We need a short adapter that joins a vacuum hose to an aluminium manifold, so that a rotary pump can empty the first stage.

Everything is measured from the manifold's rear face, on the port's axis. The port has an M22 × 1.5 thread 12.5 mm deep, in a core hole 16 mm deep, and continues from there as a 14 mm gallery. A 22 × 2 O-ring lies at its mouth in a seat 27 mm across and 1.6 mm deep.

The hose has a KF25 flange to ISO 2861. It comes with a centring ring that keeps the flange faces 3.9 mm apart, and with a clamp 16 mm long that sits centrally over the joint. The cabinet's rear wall is 87 mm away. The adapter is tightened once with an open wrench, while the clamp may be undone at any service.

Inside: nitrogen with solvent vapour at 2 to 3 mbar. Air pressure on the joint, about 0.1 N/mm² × 530 mm² = 53 N, pushes it towards the manifold. 500 a year.

One end must seal on an O-ring in the manifold and the other on a standard KF25 joint. Both ends are round, so it is turned from bar, and only the wrench flats are milled. Stainless 316 withstands solvent vapour, and a steel thread does not seize in aluminium as an aluminium one would.

The 14 mm bore is as wide as the gallery, so it does not narrow the gas's way. Between the adapter's end, 10 mm deep, and the gallery the core hole leaves a wider room 6 mm long, which does no harm. The M22 thread is 7 mm long, with a 20 mm relief behind it, so that the shoulder can come down fully on the manifold. That shoulder is 28 mm across and just bridges the 27 mm ring seat. The flats, 24 mm across, therefore start 2.5 mm above it, or they would cut into the rim that covers the ring.

The flange's face stands 25 mm from the manifold. The clamp then ends 19 mm from the manifold, beyond the 10 mm wide flats. The flange is 40 mm across, with a back of 15 degrees for the clamp and a 26.2 mm recess for the centring ring.

The part in CadQuery (millimetres):

```python
"""Foreline stub."""

import cadquery as cq

GALLERY_D = 14
PORT_L = 10
STUB_THREAD = 22
STUB_L = 25
STUB_NECK, STUB_FLATS = 28, (24, 7.5, 10)  # across, middle, width

# the stub with its ISO 2861 KF25 flange at the top, as a profile of (r, z) revolved about z
body = (
    cq.Workplane("XZ")
    .polyline([
        (GALLERY_D / 2, -PORT_L),
        (STUB_THREAD / 2, -PORT_L),
        (STUB_THREAD / 2, -3),
        (10, -3),
        (10, 0),
        (STUB_NECK / 2, 0),
        (STUB_NECK / 2, STUB_L - 4.6),
        (20, STUB_L - 3),
        (20, STUB_L),
        (13.1, STUB_L),
        (13.1, STUB_L - 2.5),
        (GALLERY_D / 2, STUB_L - 2.5),
    ])
    .close()
    .revolve(360, (0, 0, 0), (0, 1, 0))
)

across, z, width = STUB_FLATS
spanner_flats = (
    cq.Workplane("XY", origin=(0, 0, z))
    .pushPoints([(0, s * (across / 2 + 5)) for s in (-1, 1)])
    .box(across, 10, width)
)

result = body.cut(spanner_flats)
```
